Air lines on a robot arm change from fixed tubes to coiled ones at each joint. A block there must anchor three lines and turn them downward.

- It is screwed against an upright steel strip, 18 mm wide, by two M5 screws on the strip's middle, 13 mm apart.
- Three elbows, M6 with 10 mm hexagons, come in on the same side as the strip and must clear it.
- Three straight M6 fittings for 4 mm tube leave downward, with room for fingers between the coiled tubes.
- Air at 6 bar; the fittings are bored 3 mm, and the block must not be narrower.
- The three lines must stay separate.
- The coils tug at it whenever the arm moves.
- Four M3 × 6 pan-head screws sit in it, two on top and two underneath, 8 and 74 mm from the strip and 7 mm beside the strip's middle, on the elbows' side.

There are two in each robot, so 2,400 a year.

Three drilled lines in a solid block have no joints to leak. I saw it from aluminium flat bar, 80 × 34 × 40 mm, and face it only where the elbows seal.

The inlets stand one above the other, 12 mm apart, which just clears the elbows' 11.5 mm corners. Their row is 16 mm beside the strip's middle, so the elbows pass the strip by over 1 mm. The outlets are 18 mm apart underneath.

The order matters. The lowest inlet goes to the nearest outlet and the highest to the farthest. Each 5 mm run then ends before the next 4 mm drop comes down, and no two lines cross. Runs lie 7 mm of metal apart.

Both mounting taps are 11 mm deep in the same end face, so the tug of the coils goes straight into the strip. Four small M3 holes are tapped in the top and underside. The block is tumbled and anodised.

The part in build123d (millimetres):

```python
"""Hose manifold. x = 0 is the face on the strip, whose middle is at y = 7; z = 0 is the underside."""

import math
from typing import NamedTuple
from build123d import *

MANIFOLD = (80, 34, 40)
MANIFOLD_LANE = -9
MANIFOLD_PORTS = [(21, 10), (39, 22), (57, 34)]  # each passage: outlet along the block, inlet height
MANIFOLD_SCREW_Y, MANIFOLD_SCREW_Z, MANIFOLD_STUD_X = 7, (21, 34), (8, 74)
CUT = Mode.SUBTRACT
DOWNWARD, UPWARD = (0, 0, -1), (0, 0, 1)
COARSE = {3: 0.5, 4: 0.7, 5: 0.8, 6: 1, 8: 1.25, 10: 1.5, 12: 1.75, 20: 2.5}
TAP_DRILL = {3: 2.5, 4: 3.3, 5: 4.2, 6: 5, 8: 6.8, 10: 8.5, 12: 10.2, 20: 17.5}


class Holes(NamedTuple):
    """Like holes: their mouths, the way they go in, and a counterbore or spot face (diameter, depth)."""
    at: list
    way: tuple
    d: float
    depth: float
    kind: str = "drill"  # or "tap", "ream"
    blind: bool = False
    sunk: tuple = ()
    over: float = 0  # metal that stands above the mouth
    pitch: float = 0  # of a fine thread

    @property
    def lead(self):
        return self.pitch or COARSE.get(self.d, 0)

    @property
    def core(self):
        return self.d - self.pitch if self.pitch else TAP_DRILL[self.d]


def drill(*sets):
    for h in sets:
        top = -h.over
        side = [(h.sunk[0] / 2, top), (h.sunk[0] / 2, h.sunk[1]), (h.d / 2, h.sunk[1])] if h.sunk else [(h.d / 2, top)]
        side.append((h.d / 2, h.depth))
        if h.blind and h.kind == "tap":
            side += [(h.core / 2, h.depth), (h.core / 2, h.depth + 2 * h.lead)]
        if h.blind and h.kind == "ream":
            side += [(h.d / 2 - 0.1, h.depth), (h.d / 2 - 0.1, h.depth + 0.5)]
        point = side[-1][0] * math.tan(math.radians(20)) if h.blind else 0
        tool = Solid.revolve(half_section([(0, top), *side, (0, side[-1][1] + point)]), 360, Axis.Z)
        add([Plane(p, z_dir=h.way) * tool for p in h.at], mode=CUT)


def half_section(points):
    return Face(Wire.make_polygon([(r, 0, z) for r, z in points]))


MANIFOLD_TAPS = Holes([(0, MANIFOLD_SCREW_Y, z) for z in MANIFOLD_SCREW_Z], (1, 0, 0), 5, 11, "tap", True)
MANIFOLD_INLETS = Holes([(0, MANIFOLD_LANE, z) for _, z in MANIFOLD_PORTS], (1, 0, 0), 6, 7, "tap", True)
MANIFOLD_OUTLETS = Holes([(x, MANIFOLD_LANE, 0) for x, _ in MANIFOLD_PORTS], UPWARD, 6, 6, "tap", True)
MANIFOLD_STUDS = [Holes([(x, 0, z) for x in MANIFOLD_STUD_X], way, 3, 7, "tap", True) for z, way in ((MANIFOLD[2], DOWNWARD), (0, UPWARD))]  # for the four M3 screws, on its middle line near the ends
MANIFOLD_RUNS = [Holes([(0, MANIFOLD_LANE, z)], (1, 0, 0), 5, x + 2, blind=True) for x, z in MANIFOLD_PORTS]
MANIFOLD_DROPS = [Holes([(x, MANIFOLD_LANE, 0)], UPWARD, 4, z, blind=True) for x, z in MANIFOLD_PORTS]

with BuildPart() as manifold:
    Box(*MANIFOLD, align=(Align.MIN, Align.CENTER, Align.MIN))
    drill(MANIFOLD_TAPS, MANIFOLD_INLETS, MANIFOLD_OUTLETS, *MANIFOLD_STUDS, *MANIFOLD_RUNS, *MANIFOLD_DROPS)

result = manifold.part
```
